- Upright plate that holds the motor, idler axle and track of one side of a small robot. One plate goes on the left, one on the right.
- Datum: driven axle, 28.2 mm above the floor; x toward the idler, y up.
- A gearmotor lies flat on the inner face, its case 22.4 mm high. A 12 mm hub turns in the plate at (0, 0). A 4 mm pip, 1.8 mm high, stands at (11.25, 0), and a lug 5 x 2.4 mm, 1 mm proud, at (31.5, 0). Two M3 screws pass at (20.5, ±8.75).
- Idler axle: M4, clamped with 12 mm washers at (98.5, 0.4), adjustable 1 mm toward the motor and 3.5 mm away.
- Two brackets on the inner face: M4 screws at (6.5, 19) and (103.5, 19).
- Load: 3.5 N up from the floor, 30 mm outboard; track pull of 6.6 N on the idler axle; 0.9 N sideways at the foot of each wheel in a turn.
- Keep 12 mm above the floor and below the deck at y 35.5.
- Dry indoor use; 10,000 a year.

Every interface is a hole through a flat board, and the forces are a few newtons, so 3 mm plywood cut by laser does the job. All features go straight through, so one shape serves both sides.

The plate is 136 x 38.5 mm. Its lower edge lies 13 mm below the axle, which covers the motor case and leaves 15.2 mm to the floor. The top edge, at 25.5 mm, leaves 6.5 mm of wood above the bracket screws' centres.

The hub hole is 13 mm, 0.5 mm clear all round the turning hub. The pip has a 4.3 mm hole and locates the motor; the lug only needs room and gets 7 mm. The motor screws have 3.4 mm holes. The idler axle has a slot 4.3 mm wide with 4.5 mm of travel, and its large washers spread the clamping force on the wood beside it.

CAD program (FreeCAD, mm):

```python
"""Side plate. x runs toward the idler from the middle of the plate, y up from the driven axle.
The brief's datum, the driven axle, lies at (-55, 0) here."""

from math import hypot, pi, sin
import FreeCAD as App
import Part
from FreeCAD import Vector

SPROCKET_Y = -55
WHEELBASE = 98.5
IDLER_Y = SPROCKET_Y + WHEELBASE
PLY = 3
CORNER_R = 2
FRAME_L = 136
PLATE_BELOW, PLATE_ABOVE = 13, 25.5  # edges of a side plate, from the axles
BRACKET_Y = 48.5
SIDE_SCREW_UP = 19
M3_HOLE, M4_HOLE = 3.4, 4.3
HUB_HOLE, PIP_HOLE, LUG_HOLE = 13, 4.3, 7
TENSION_TRAVEL = (-1, 3.5)          # of an idler axle in its slot: takes up scatter and wear, and spans one link of the loop
PITCH = 7.65                        # from pin to pin in the pulled track, the hinges' play included; the sprocket has the same
KNUCKLE_R = 1.6
RIB_H = 3.8
TEETH = 20
PITCH_R = PITCH / (2 * sin(pi / TEETH))
IDLER_R = 23
IDLER_PITCH_R = hypot(IDLER_R + KNUCKLE_R, PITCH / 2)
AXLE_Z, IDLER_Z = RIB_H + PITCH_R, RIB_H + IDLER_PITCH_R
MOUNT_Y = 20.5
MOUNT_PITCH = 17.5
LUG_Y = 31.5
MODULE = 0.5
LAST_STAGE = (9, 36, 0.35)
GEAR_Y = MODULE * (LAST_STAGE[0] + LAST_STAGE[1]) / 2


def hole(x, y, diameter):
    return Part.makeCylinder(diameter / 2, PLY + 2, Vector(x, y, -1))


plate = Part.makeBox(FRAME_L, PLATE_ABOVE + PLATE_BELOW, PLY, Vector(-FRAME_L / 2, -PLATE_BELOW, 0))
plate = plate.makeFillet(CORNER_R, [e for e in plate.Edges if e.BoundBox.ZLength > PLY / 2])

cuts = [hole(x, SIDE_SCREW_UP, M4_HOLE) for x in (-BRACKET_Y, BRACKET_Y)]

# Slot for the idler axle, under its washers
x0, x1 = IDLER_Y + TENSION_TRAVEL[0], IDLER_Y + TENSION_TRAVEL[1]
y = IDLER_Z - AXLE_Z
r = M4_HOLE / 2
slot = Part.Wire([
    Part.LineSegment(Vector(x0, y - r, -1), Vector(x1, y - r, -1)).toShape(),
    Part.Arc(Vector(x1, y - r, -1), Vector(x1 + r, y, -1), Vector(x1, y + r, -1)).toShape(),
    Part.LineSegment(Vector(x1, y + r, -1), Vector(x0, y + r, -1)).toShape(),
    Part.Arc(Vector(x0, y + r, -1), Vector(x0 - r, y, -1), Vector(x0, y - r, -1)).toShape(),
])
cuts.append(Part.Face(slot).extrude(Vector(0, 0, PLY + 2)))

# TT gearmotor: shaft with its hub, locating pip, strap lug and two screws
for along, diameter in ((0, HUB_HOLE), (GEAR_Y, PIP_HOLE), (LUG_Y, LUG_HOLE)):
    cuts.append(hole(SPROCKET_Y + along, 0, diameter))
for side in (-1, 1):
    cuts.append(hole(SPROCKET_Y + MOUNT_Y, side * MOUNT_PITCH / 2, M3_HOLE))

result = plate.cut(cuts)
Part.show(result)
```
